- Turns a small motor's rotation into the pull that closes a prosthetic finger or thumb.
- Datum: front face of the guide bush; plus is toward the gear.
- Nut: bronze, M3 x 0.5, 6.5 mm of thread. It works between -2.1 and -28.2 mm. A plug lies at -28.6 mm.
- In the thumb, the nut's end straddles the screw down to 0 with a slot 5.8 mm wide and 2.2 mm deep.
- Guide bush: 4.00 mm bore, 0 to 1.8 mm. Thrust bearing: 4 mm bore, 1.8 to 5.8 mm; its rear ring turns with the screw and takes the pull.
- Gear: 5.8 to 8.0 mm, 3.03 mm bore with a flat 1.115 mm from the axis. A dome 6.7 mm across ends at 10.9 mm.
- Pull 400 N, once 690 N; push 370 N; 2,250 rpm; must hold unpowered.
- 2,000 a year.

Holding without power settles the thread: M3 x 0.5 has a lead angle of 3.4°, below the friction angle of greased steel on bronze.

The screw is turned from 6 mm 304 bar on a sliding-head lathe, and the thread is rolled, so its surface is smooth. Journal and stud are turned in the same clamping, so they run true. Heading the collar from wire would save 6.5 g of bar a screw, or 13 kg a year, which doesn't pay for the dies.

The thread runs to -28 mm, so the nut keeps 6.3 mm of engagement at full reach and the tip stays clear of the plug. The collar is 5.5 mm across and about 1 mm thick, which fits the thumb nut's slot. It takes the push at 33 MPa and has 0.08 mm of end play.

The journal is 3.97 mm and ends at 5.8 mm. Beyond it, the gear turns the screw through a milled flat on a 3 mm stud. Its M3 end takes a nut, which passes the pull through the gear to the bearing. The 2.3 mm relief before that thread is the weakest section: 400 N gives 96 MPa there.

CAD program (build123d, mm):

```python
"""Lead screw."""

import math
from build123d import *

Y = Vector(0, 1, 0)
Z = Vector(0, 0, 1)
BEARING_WIDE = 4
JOURNAL_D = 4
SCREW_BUSH = 1.8
END_PLAY = 0.08
SHAFT_D = 3
SHAFT_FLAT = 1.1
GEAR_SEAT = SCREW_BUSH + BEARING_WIDE
LEAD_SCREW = [(-28, 3), (-1.8, 2.7), (-1.1, 5.5), (-END_PLAY, JOURNAL_D - 0.03), (GEAR_SEAT, SHAFT_D), (7.4, 2.3), (8.2, 3), (10.6, 0)]  # from the bush's face: where each diameter starts
CUT = Mode.SUBTRACT


def brick(xs, ys, zs, mode=Mode.ADD, at=Pos()):
    with Locations(at * Pos(*(sum(span) / 2 for span in (xs, ys, zs)))):
        return Box(*(abs(b - a) for a, b in (xs, ys, zs)), mode=mode)


def along(at, way):
    """The place whose z points along way."""
    return Plane(at, x_dir=Y if abs(way.X) > 0.9 else Y.cross(way) if abs(way.Z) > 0.9 else way.cross(Z) * math.copysign(1, way.Y), z_dir=way).location


def peg(at, way, d, length, mode=Mode.ADD, draft=0.0):
    end, foot = d - 2 * length * math.tan(math.radians(draft)), (Align.CENTER, Align.CENTER, Align.MIN)
    with Locations(along(at, way)):
        return Cone(d / 2, end / 2, length, align=foot, mode=mode) if draft else Cylinder(d / 2, length, align=foot, mode=mode)


with BuildPart() as screw:
    for (start, d), (end, _) in zip(LEAD_SCREW, LEAD_SCREW[1:]):
        peg((0, 0, start), Z, d, end - start)
    ends = screw.edges().filter_by(GeomType.CIRCLE).sort_by(Axis.Z)
    chamfer([ends[0], ends[-1]], 0.3)
    brick((SHAFT_FLAT, 3), (-3, 3), (GEAR_SEAT, LEAD_SCREW[-1][0]), CUT)

result = screw.part
```
